The link of a jumping microrobot swings on a film hinge, carries both legs and takes the pull of a thread. One skin lies on each side of the film, 0.0375 mm from its middle.

Distances run forward from the hinge axis and sideways from its middle.

- Head teeth to clear: 0.175 to 0.55, 0.95 to 1.15 and 1.55 to 1.75 on each side. Keep 0.1 mm back from the axis.
- Swing: 50° down to 140° up, stopping where outer faces 0.2375 from mid-film meet.
- Shut, the link rests on two cheeks, 1.8 to 2.25 from the middle and 0.4 to 1.3 forward.
- A 0.2 mm leg wire passes through at 1.5 forward, ±1.45, and crosses the front face in a bow whose crown is 1.04 forward. It brings up to 0.8 N mm a side.
- A 0.12 mm thread pulls with 0.75 N, 0.9 mm from the axis, and is tied round the link.
- 40 a year; finest cut 0.15 mm.

Almost every edge here answers to a neighbour. The skin is laser-cut phenolic laminate, 0.2 mm thick, which puts the outer face at the 0.2375 mm that the stop expects.

At the hinge, 0.2 mm teeth stand between notches that leave the head's teeth 0.1 mm on each side. The notch roots lie 0.65 mm from the axis, so the faces meet at 140°. The plate flares from 2.0 to 2.2 mm half-width by 0.6 mm forward, to cover most of the cheeks' thickness where it rests on them.

The thread's slot is 0.35 mm wide and ends 0.94 mm forward, right at the wire's crown. A 0.3 mm hole at 1.85 mm takes the other side of the loop. The web between them, about 0.76 mm long, carries the pull, and the loop lashes the wire down as well.

The wire's slots are 0.25 mm wide, so their sides bear the legs' torque. They are 0.55 mm long to let the wire's bend through.

CAD program (OpenSCAD, mm):

```openscad
// Link skin. The hinge axis lies at x = 0 and forward is -x; z = 0 is a face of the skin, not the middle of the film.

$fn = 96;

SKIN = 0.2;
TOOTH_PITCH = 0.6;  // coarse enough for the laser's kerf
NOTCH_W = 0.4;  // 0.2 wider than the tooth that swings through it
HINGE_NOTCH = 0.65;
TOOTH_GAP = 0.1;  // from the fold's axis to the tips of the teeth: the film bends between them and the kerf passes
NOOK = 0.08;  // inside corners clear the kerf
HINGE_TEETH = [for (k = [0:2]) 0.75 + k * TOOTH_PITCH];  // the link's, from the middle
HEAD_HALF = 2.0;  // to the cheeks' fold lines
SLOT_W = 0.35;
LINK_L = 2.6;
LINK_HALF = 2.2;
LINK_TIP_HALF = 0.6;
LINK_FLARE = 0.6;
LINK_SHOULDER = 1.85;
TIE_AT = 1.85;
LEG_AT = 1.5;
LEG_HALF = 1.45;
TIE_HOLE = 0.3;
LEG_HOLE_L = 0.55;  // drawn out for the wire's bend; its close sides bear the legs' torque
LEG_HOLE_W = 0.25;
WIRE_D = 0.2;
BOW_SLOPE = 26;  // it lies flat on the link's face, bowed toward the hinge, and the strand lashes its crown down
BOW_R = 2.2;

BOW_RISE = LEG_HALF * tan(BOW_SLOPE);  // to where the bow's two straights would meet
CROWN_AT = LEG_AT - BOW_RISE + BOW_R * (1 / cos(BOW_SLOPE) - 1);
LINK_SLOT_L = CROWN_AT - WIRE_D / 2;  // the strand's slot ends at the crown

// A closed outline from its left half.
function both_sides(half) =
    concat(half, [for (i = [len(half) - 1:-1:0]) [half[i][0], -half[i][1]]]);

LINK_EDGE = [
    [-TOOTH_GAP, HEAD_HALF],
    [-LINK_FLARE, LINK_HALF],
    [-LINK_SHOULDER, LINK_HALF],
    [-LINK_L, LINK_TIP_HALF]
];

module slot(length, width) {
    hull()
        for (side = [1, -1])
            translate([side * (length - width) / 2, 0])
                circle(d = width);
}

module rounded_rectangle(length, width, r) {
    offset(r = r)
        square([length - 2 * r, width - 2 * r], center = true);
}

module link_holes() {
    translate([-TIE_AT, 0])
        circle(d = TIE_HOLE);
    for (side = [1, -1])
        translate([-LEG_AT, side * LEG_HALF])
            rotate(side * (BOW_SLOPE - 90))
                translate([(LEG_HOLE_L - LEG_HOLE_W) / 2, 0])
                    slot(LEG_HOLE_L, LEG_HOLE_W);
}

module link_blank() {
    difference() {
        polygon(both_sides(LINK_EDGE));
        for (k = [1:len(HINGE_TEETH) - 1], side = [1, -1])
            translate([0, side * (HINGE_TEETH[k] - TOOTH_PITCH / 2)])
                rounded_rectangle(2 * HINGE_NOTCH, NOTCH_W, NOOK);
        rounded_rectangle(2 * HINGE_NOTCH, 2 * HINGE_TEETH[0] - TOOTH_PITCH + NOTCH_W, NOOK);
        slot(2 * LINK_SLOT_L, SLOT_W);
        link_holes();
    }
}

linear_extrude(height = SKIN)
    link_blank();
```
